Job: close the lower end of a press cylinder and guide its rod. Heights are from the face that meets the barrel, up being into the barrel.

The barrel is 75 mm square with a 63 mm bore and four M8 threads, 21 mm deep, on a 56.5 mm square. A gasket 69.6 x 64.8 x 1.5 mm lies in the joint. The 35 mm rod slides in a bought dry bush, 39 mm outside and 25 long; a wiper 45 x 5 mm keeps dirt out.

At the end of travel the nut carrier's 62 mm body lands on a rubber ring, 60 x 49 x 8 mm, whose top is at +17. After 2 mm of squeeze, the carrier's 46 mm neck, which leads the body by 5 mm, must meet metal. Below, a 100 mm force sensor rises to -37.

Side loads are small, as the tooling has its own guides. Yearly need: 400.

The bush must be coaxial with the barrel, so spigot and bush seat are turned in one chucking, in 6061. The square outline and the screw holes are milled.

The spigot, 62.95 mm across, rises to +9 and carries the rubber ring on its end. Inside the ring a 48.8 mm land rises to +10. With the rubber squeezed to +15, the neck's end is at +10, so it meets this land and the rubber is spared.

The bush sits in a 39 mm bore that runs from +10 to -16 and rests on a lip bored 37 mm, clear of the rod. Below the lip a 45 mm bore runs open to the end, so the wiper presses in from outside.

At 35 mm long the cap stays 2 mm clear of the sensor. The M8 heads are sunk 9 mm so they do too. The gasket's seat is 1.2 mm deep and squeezes it by a fifth.

The part in CadQuery (millimetres):

```python
"""Front cap."""

import cadquery as cq

EDGE = 0.5  # lead-in on turned corners
FINE_EDGE = 0.3
PILOT_PLAY = 0.05
GASKET_SEAT = 1.2
CLEARANCE = {2.5: 2.9, 3: 3.4, 4: 4.5, 5: 5.5, 6: 6.6, 8: 9}
COUNTERBORE = {3: 6.5, 4: 8, 5: 10, 6: 11, 8: 14}
BARREL_W = 75
BARREL_FACE = 60
BEAD_W, BEAD_R, COVE_W, COVE_FROM, COVE_R, FACE_ROUND = 70, 1.5, 71, 63, 5.5, 0.3  # each corner is a bead between two coves
BARREL_BORE = 63
BOLT_SQUARE = 56.5  # ISO 15552 size 63, M8
CAP_GASKET_D = 70
FRONT_CAP_L, FRONT_SPIGOT_L, FRONT_COUNTERBORE = 35, 9, 9
BUFFER_T, BUFFER_CRUSH = 8, 2  # squeezed by a quarter, the rubber ring lets the carrier's neck meet the cap
FRONT_BUFFER = (60, 49)
CARRIER_BODY_L = 39
CARRIER_L = 44
ROD_D = 35
BUSH_D = 39
BUSH_L = 25
BUSH_LIP = 2
WIPER_D = 45
SPIGOT_D = BARREL_BORE - PILOT_PLAY
FRONT_STOP = FRONT_SPIGOT_L + BUFFER_T - BUFFER_CRUSH - (CARRIER_L - CARRIER_BODY_L)
BUSH_END = FRONT_SPIGOT_L - BUSH_L


def mirrored(quarter):
    """A whole outline, anticlockwise, from its corners (x, y, radius) in the first quadrant."""
    half = quarter + [(-x, y, r) for x, y, r in reversed(quarter)]
    return half + [(-x, -y, r) for x, y, r in half]


def outline(corners):
    """The sketch within corners (x, y, radius)."""
    points = [(x, y) for x, y, _ in corners]
    sketch = cq.Sketch().polygon(points + points[:1])
    for x, y, radius in corners:
        sketch = sketch.reset().vertices(cq.selectors.NearestToPointSelector((x, y, 0))).fillet(radius)
    return sketch.reset()


def turned(points):
    """A solid turned about Z from its half section (radius, z)."""
    return cq.Workplane("XZ").polyline(points).close().revolve(360, (0, 0), (0, 1))


CAP_CORNER = [(BARREL_W / 2, BARREL_FACE / 2, FACE_ROUND), (COVE_W / 2, COVE_FROM / 2, COVE_R), (BEAD_W / 2, BEAD_W / 2, BEAD_R)]
CAP_OUTLINE = mirrored(CAP_CORNER + [(y, x, r) for x, y, r in CAP_CORNER[1::-1]])

neck_r = (FRONT_BUFFER[1] - 0.2) / 2
spigot_r = SPIGOT_D / 2
spigot = turned([
    (0, FRONT_STOP),
    (neck_r - FINE_EDGE, FRONT_STOP),
    (neck_r, FRONT_STOP - FINE_EDGE),
    (neck_r, FRONT_SPIGOT_L),
    (spigot_r - EDGE, FRONT_SPIGOT_L),
    (spigot_r, FRONT_SPIGOT_L - EDGE),
    (spigot_r, 0),
    (0, 0),
])

bush_r, lip_r, wiper_r = BUSH_D / 2, (ROD_D + 2) / 2, WIPER_D / 2
lip_end = BUSH_END - BUSH_LIP
bore = turned([
    (0, FRONT_STOP),
    (bush_r + EDGE, FRONT_STOP),
    (bush_r, FRONT_STOP - EDGE),
    (bush_r, BUSH_END),
    (lip_r + FINE_EDGE, BUSH_END),
    (lip_r, BUSH_END - FINE_EDGE),
    (lip_r, lip_end + FINE_EDGE),
    (lip_r + FINE_EDGE, lip_end),
    (wiper_r, lip_end),
    (wiper_r, -FRONT_CAP_L + EDGE),
    (wiper_r + EDGE, -FRONT_CAP_L),
    (0, -FRONT_CAP_L),
])

gasket_seat = cq.Workplane("XY").circle(CAP_GASKET_D / 2).circle(spigot_r).extrude(-GASKET_SEAT)

cap = (
    cq.Workplane("XY")
    .placeSketch(outline(CAP_OUTLINE))
    .extrude(-FRONT_CAP_L)
    .union(spigot)
    .cut(bore)
    .cut(gasket_seat)
    .faces("<Z")
    .workplane(origin=(0, 0, -FRONT_CAP_L))
    .rect(BOLT_SQUARE, BOLT_SQUARE, forConstruction=True)
    .vertices()
    .cboreHole(CLEARANCE[8], COUNTERBORE[8], FRONT_COUNTERBORE)
)

result = cap
```
